At the outer end of each motor pod on a toy quadcopter sits a lamp that shows the pilot which way the craft points. Please design the piece that closes the pod's end, carries the lamp and lets its light out.

Take x outward from the motor's axis and z up from the body's datum. The pod's open end is about 11.5 mm wide and runs from z = 12.7 to 21.3. Its face is upright at x = 4.1 up to z = 14.5, then leans outward by 13 degrees. The pod's wall is 1 mm thick, and the motor inside is 7 mm across. The lamp is a 3 mm LED with a 3.6 mm flange, on an axis at z = 17.2, its flange's front at x = 6.2; two 0.35 mm wires leave it inward. A guard's collar passes below, up to z = 12.5. The craft gets knocked about. There are four per craft, 800,000 a year.

The piece has to be seen through and take knocks, so I use smoked PC. It is injection moulded and pulled along the lamp's axis, which lets one straight core form the whole inside.

The back follows the pod's face, upright and then leaning 13 degrees. From there the outside rounds off to a blunt tip at x = 10.8, and its underside stays just above the collar. At the joint its top edge stands 0.4 mm above the pod's. A bore of 3.15 mm takes the LED with 0.15 mm for glue and leaves 1.7 mm of plastic before the bulb. Behind it, a pocket 5.2 mm square clears the flange and the wires.

Two small lugs, 1 x 1.4 mm, reach into the pod and guide the cover while the glue sets.

The part in FreeCAD (millimetres):

```python
"""Light cover."""

import math
import FreeCAD as App
import Part
from FreeCAD import Vector

MOUTH_X, MOUTH_Z, MOUTH_LEAN = 4.1, (12.6, 14.5), 13  # the face that takes the light cover: upright, then leaning outward
COVER_ROWS = [  # x, half width, bottom, top
    (3.2, 5.8, 12.7, 21.9), (5.1, 5.5, 12.8, 21.8), (6.8, 4.8, 13.3, 21.4), (8.4, 3.7, 14.2, 20.5),
    (9.7, 2.5, 15.2, 19.3), (10.5, 1.4, 16.1, 18.3), (10.8, 0.5, 16.8, 17.6)]
LAMP_X, LAMP_Z, LAMP_D = 6.2, 17.2, 3
GLUE_GAP = 0.15  # added to the lamp's diameter


def tan(degrees):
    return math.tan(math.radians(degrees))


def mouth_x(z):
    return MOUTH_X + (z - MOUTH_Z[1]) * tan(MOUTH_LEAN)


def beyond_mouth():
    """The end of a pod that the light cover takes over."""
    outline = [(MOUTH_X + 0.05, MOUTH_Z[0]), (12, MOUTH_Z[0]), (12, 24), (mouth_x(24), 24), (MOUTH_X, MOUTH_Z[1])]
    points = [Vector(x, -7, z) for x, z in outline]
    return Part.Face(Part.makePolygon(points + points[:1])).extrude(Vector(0, 14, 0))


def cover_section(x, half, bottom, top):
    points = []
    for k in range(16):
        c, s = math.cos(k * math.pi / 8), math.sin(k * math.pi / 8)
        full = 0.9 if s > 0 else 0.75
        points.append(Vector(x, half * math.copysign(abs(round(c, 6)) ** full, c), (top + bottom + (top - bottom) * math.copysign(abs(round(s, 6)) ** full, s)) / 2))
    curve = Part.BSplineCurve()
    curve.interpolate(Points=points, PeriodicFlag=True, Parameters=list(range(17)))
    return Part.Wire([curve.toShape()])


def recess_section(x, size, radius):
    """A square with rounded corners around the lamp's axis."""
    c = size / 2 - radius
    corners = []
    for k, (y, z) in enumerate([(c, c), (-c, c), (-c, -c), (c, -c)]):
        angles = [math.radians(90 * k + a) for a in (0, 45, 90)]
        corners.append([Vector(x, y + radius * math.cos(a), LAMP_Z + z + radius * math.sin(a)) for a in angles])
    edges = []
    for k in range(4):
        edges.append(Part.Arc(*corners[k]).toShape())
        edges.append(Part.LineSegment(corners[k][2], corners[(k + 1) % 4][0]).toShape())
    return Part.Wire(edges)


def make_light_cover():
    cover = Part.makeLoft([cover_section(*row) for row in COVER_ROWS], True, False, False, 8)
    cover = cover.common(beyond_mouth())
    lugs = [Part.makeBox(1.7, 1, 1.4, Vector(LAMP_X - 2.7, y - 0.5, LAMP_Z - 2)) for y in (3.3, -3.3)]  # two lugs guide it into the pod
    cover = cover.multiFuse(lugs).removeSplitter()
    growth = 3 * tan(2)
    recess = Part.makeLoft([
        recess_section(LAMP_X, 5.2, 1.6),
        recess_section(LAMP_X - 3, 5.2 + 2 * growth, 1.6 + growth)], True, True)
    cover = cover.cut(recess)
    return cover.cut(lamp_bulb(LAMP_D + GLUE_GAP).translated(Vector(LAMP_X, 0, LAMP_Z)))


def lamp_bulb(d):
    axis = Vector(1, 0, 0)
    barrel = Part.makeCylinder(d / 2, 1.3, Vector(0, 0, 0), axis)
    dome = Part.makeSphere(d / 2, Vector(1.3, 0, 0), axis, 0, 90, 360)
    return barrel.fuse(dome).removeSplitter()


result = make_light_cover()
Part.show(result)
```
